For the starboard outer wing of a drone we need the underside skin, 20 a year. Distances are outboard from the pylon's middle plane and back from the straight leading edge. The section is NACA 4412, tapering from 290 chord at the pylon to 195 at 1125; the skin may run from 2 to 1105, where a tip follows. An aileron, 560 long with a 7.4 mm nose radius, is hinged 55 ahead of the trailing edge, starting 480 out. Its servo, 53 long over the lugs and 30 deep, must come out, and its lead be unplugged by hand, through an opening centred 453 out and 124 back, under a lid held by four 6 mm nuts at ±46 and ±21 from that centre. A wing lead rises at 6.5 out, 115 back, and a motor bracket reaches 10 out at the nose. Air load is 1.0 kPa at 4 g, in salt spray, with foam poured behind the skin.

The skin is over a metre long, thin and gently curved, so it is vacuum-formed in ASA, and its openings are routed and drilled afterwards. Foam behind it takes the air load, which lets the wall be 1.05. Four places have no foam: the root, inboard of the rib that starts 18 out; 19 each side of the servo opening, where the lid laps over the skin; a lip of 5 ahead of the aileron's opening; and the end outboard of the aileron's last rib, about 1040 out. At that end the skin spans at most 60 from the rib to the tip's spigot, and 1.0 kPa bends it with 0.001 × 60² / 8 × 6 / 1.05² = 2.4 MPa. Beside the servo opening it stands out 19 from the foam and also bears the lid's load from half the opening, 37 wide: 0.001 × (19² / 2 + 37 × 19) × 6 / 1.05² = 4.8 MPa. The root and the lip stand out less, and bear no lid. All this is far below the 40 or so that ASA bears.

The aileron's opening is 564 along the hinge and starts 5.5 ahead of it, so the rounded nose turns partly under the skin's edge and the gap stays small.

The servo opening is 74 × 64 with 6 mm corners. It passes the 53 mm lugs and leaves room for a hand-mated plug. Four 6.1 mm holes around it take the lid's nuts, because a 1 mm skin can't hold a thread.

At the root, a slot 16 wide reaches 11.5 out for the rising lead. The nose is notched 11 out and 36 back for the motor bracket. The routed inside corners have radii of 2.7 or more, so they don't start cracks.

CAD program (CadQuery, mm):

```python
"""Starboard lower skin."""

import math
import cadquery as cq

SEAM = 0.085  # half of the bond line between two shells
HINGE_PLY = 6
TRIM_R = 2.7  # inside corners of routed openings
PYLON_X = 425
PLATE = 4
CHEEK_T = 8
NOSE_NOTCH = 36
HALF_SPAN = 1550
ROOT_CHORD = 290
TIP_CHORD = 195
WING_THICK, WING_CAMBER, SKIN = 0.12, 0.04, 1.05
EDGE = 1.3  # half of a trailing edge, which is two skins thick
PANEL, TIP_L = HALF_SPAN - PYLON_X, 20
ROOT_GAP = PLATE / 2 + 0.2
WING_LEAD_Y = 115
FLAP_CHORD = 55
COVE = 5.5
AILERON_X = 480
AILERON_Z = 5.8
AILERON_L = 560
BUSH_L = 7
END_PLAY = 0.2
HORN_T = 2
AILERON_LINK = 82
SERVO_OFFSET = 10
BAY_X = -21
BAY_W = 74
BAY_L = 64
LID_SCREW = (46, 21)
LID_NUT_SEAT = 6.1
CHEEK_X = PLATE / 2 + CHEEK_T
SWEEP = math.degrees(math.atan((ROOT_CHORD - TIP_CHORD) / PANEL))
HINGE_Y = ROOT_CHORD - AILERON_X * math.tan(math.radians(SWEEP)) - FLAP_CHORD
FLAP_START = HORN_T / 2 + SEAM
SERVO_RIB_X = -(HORN_T / 2 + END_PLAY + BUSH_L - HINGE_PLY / 2)
HINGE_RIB_X = FLAP_START + AILERON_L + END_PLAY + BUSH_L - HINGE_PLY / 2
HINGE = cq.Location((AILERON_X, HINGE_Y, AILERON_Z), (0, 0, 1), -SWEEP)
WING_BAY = (HINGE * cq.Location((BAY_X, SERVO_OFFSET - AILERON_LINK, 0))).toTuple()[0][:2]


def steps(a, b, n):
    return [a + (b - a) * i / n for i in range(n + 1)]


def aerofoil(chord, thick, camber, t):
    """A NACA four-digit section: t runs from -1 at the upper trailing edge round the nose to 1."""
    u = t * t
    half = 5 * thick * chord * (0.2969 * abs(t) - 0.126 * u - 0.3516 * u ** 2 + 0.2843 * u ** 3 - 0.1036 * u ** 4) + EDGE * u
    mean = camber * chord * (u * (0.8 - u) / 0.16 if u < 0.4 else (0.2 + 0.8 * u - u * u) / 0.36)
    return u * chord, mean - math.copysign(half, t)


def wing_line(x, t):
    return aerofoil(ROOT_CHORD + (TIP_CHORD - ROOT_CHORD) * x / PANEL, WING_THICK, WING_CAMBER, t)


def inset(x, t, wall):
    """The point t of the wing's section at x, moved in by wall, square to the skin."""
    u, v = wing_line(x, t)
    du, dv = (b - a for a, b in zip(wing_line(x, t - 0.001), wing_line(x, t + 0.001)))
    nu, nv = -dv / math.hypot(du, dv), du / math.hypot(du, dv)
    lean = sum((b - a) * n for a, b, n in zip(wing_line(x - 0.5, t), wing_line(x + 0.5, t), (nu, nv)))
    return u + nu * wall * math.hypot(1, lean), v + nv * wall * math.hypot(1, lean)


def foil(x, wall=0):
    """A wing section, wall inside its skin."""
    chord = wing_line(x, 1)[0]
    last = math.sqrt((chord - wall) / chord)
    points = [inset(x, t, wall) for t in steps(-last, last, 32)]
    return (
        cq.Workplane("YZ", origin=(x, 0, 0))
        .spline(points, parameters=list(range(len(points))))
        .close()
        .val()
    )


def foil_body(x0, x1, wall=0):
    return cq.Workplane(obj=cq.Solid.makeLoft([foil(x0, wall), foil(x1, wall)], True))


def block(x0, y0, x1, y1):
    """A cutter through the skin, between two corners in plan."""
    return (
        cq.Workplane("XY", origin=(x0, y0, 0))
        .rect(x1 - x0, y1 - y0, centered=False)
        .extrude(40, both=True)
    )


def under(x, y):
    """The point of the wing's underside at x, y."""
    return cq.Vector(x, *wing_line(x, math.sqrt(y / wing_line(x, 1)[0])))


def lid_screws(bay):
    """Four places on the underside of the skin, with z square to it and outward."""
    spots = [(bay[0] + i * LID_SCREW[0], bay[1] + j * LID_SCREW[1]) for i in (1, -1) for j in (1, -1)]
    return [
        cq.Plane(
            origin=under(x, y),
            normal=(under(x, y + 1) - under(x, y - 1)).cross(under(x + 1, y) - under(x - 1, y)),
        )
        for x, y in spots
    ]


def make_port_lower_skin():
    x0, x1 = ROOT_GAP, PANEL - TIP_L
    lower = cq.Workplane("XY", origin=(0, 0, -SEAM)).rect(2 * PANEL, 2 * ROOT_CHORD).extrude(-40)
    part = foil_body(x0, x1).cut(foil_body(x0 - 1, x1 + 1, SKIN)).intersect(lower)

    lead = block(-10, WING_LEAD_Y - 8, 11.5, WING_LEAD_Y + 8).edges("|Z and >X").fillet(4)
    servo = (
        cq.Workplane("XY", origin=(*WING_BAY, 0))
        .rect(BAY_W, BAY_L)
        .extrude(40, both=True)
        .edges("|Z")
        .fillet(6)
    )

    # Where the cheeks of the motor pass the leading edge
    half = CHEEK_X + 1
    motor = block(-half, -10, half, NOSE_NOTCH).edges("|Z and >Y").fillet(TRIM_R)

    start, end = SERVO_RIB_X + HINGE_PLY / 2 + 0.2, HINGE_RIB_X - HINGE_PLY / 2 - 0.2
    aileron = block(start, -COVE, end, FLAP_CHORD + 10).edges("|Z and <Y").fillet(TRIM_R)
    aileron = cq.Workplane(obj=aileron.val().moved(HINGE))

    for opening in (lead, servo, motor, aileron):
        part = part.cut(opening)
    for plane in lid_screws(WING_BAY):
        part = part.cut(cq.Workplane(plane).workplane(offset=-3).circle(LID_NUT_SEAT / 2).extrude(6))
    return part


result = make_port_lower_skin().mirror("YZ")
```
